A servo motor's rotor core is 28 mm long and built of sheets. Sixteen magnets are glued on it in two rows of eight, one row on each half of its length.

- Magnets: inner radius 16.05 mm, each spanning 41.5°, edges 1.2 thick. They must sit within about half a degree of their places without a gluing jig.
- To cancel cogging, the second row must stand 7.5° round from the first.
- Shaft seat: 20.04 mm, knurled, with a groove 3 wide whose floor is 9 from the axis.
- The core passes 5 N m to the shaft, at up to 4,980 rpm.
- All sheets must be alike, so that none can be mixed up.
- Yearly need: 5,000 cores.

One sheet has to serve both rows, so its poles are deliberately off centre. Eight nibs on the rim mark the gaps between magnets, and the middle of a pole lies 3.75° to one side of the tab in the bore. Turn a sheet over and the pole lies 3.75° to the other side. With half the sheets turned, the rows stand 7.5° apart.

The sheet is stamped from 0.5 M400-50A, 56 to a core. Bore, tab, rim and nibs are cut in one stroke, so they stay concentric and at the right angle to each other.

The rim is 32 across, which leaves 0.05 for glue. Each nib is 0.8 wide in a gap of about 1, so a magnet can be off by only about 0.3°. It stands 0.6 proud, half the height of a magnet's edge. The 20 mm bore presses on the knurl, which takes the torque. The tab, 2.9 wide with 0.1 of play, only sets the angle.

CAD program (build123d, mm):

```python
"""Rotor lamination."""

from functools import cache
from build123d import *

SHEET_T = 0.5
POLES, ROW_OFFSET = 8, 7.5
CORE_D = 32
CORE_BORE = 20
NIB_W, NIB_H, NIB_R = 0.8, 0.6, 0.2  # between the magnets, which they place within 0.3 degrees
TAB_W, TAB_FLOOR, TAB_PLAY = 3, 9, 0.1  # the groove in the shaft that clocks the sheets; the rear half of them is turned over, which offsets its row


@cache
def core_outline():
    """The poles lie half the rows' offset to one side of the tab."""
    with BuildSketch() as outline:
        Circle(CORE_D / 2)
        with PolarLocations(CORE_D / 2, POLES, start_angle=180 / POLES - ROW_OFFSET / 2):
            RectangleRounded(2 * NIB_H, NIB_W, NIB_R)
        Circle(CORE_BORE / 2, mode=Mode.SUBTRACT)
        with Locations((0, TAB_FLOOR + TAB_PLAY)):
            RectangleRounded(TAB_W - TAB_PLAY, TAB_W, NIB_R, align=(Align.CENTER, Align.MIN))
    return outline.face()


with BuildPart() as lamination:
    extrude(core_outline(), amount=SHEET_T, dir=(0, 0, 1))

result = lamination.part
```
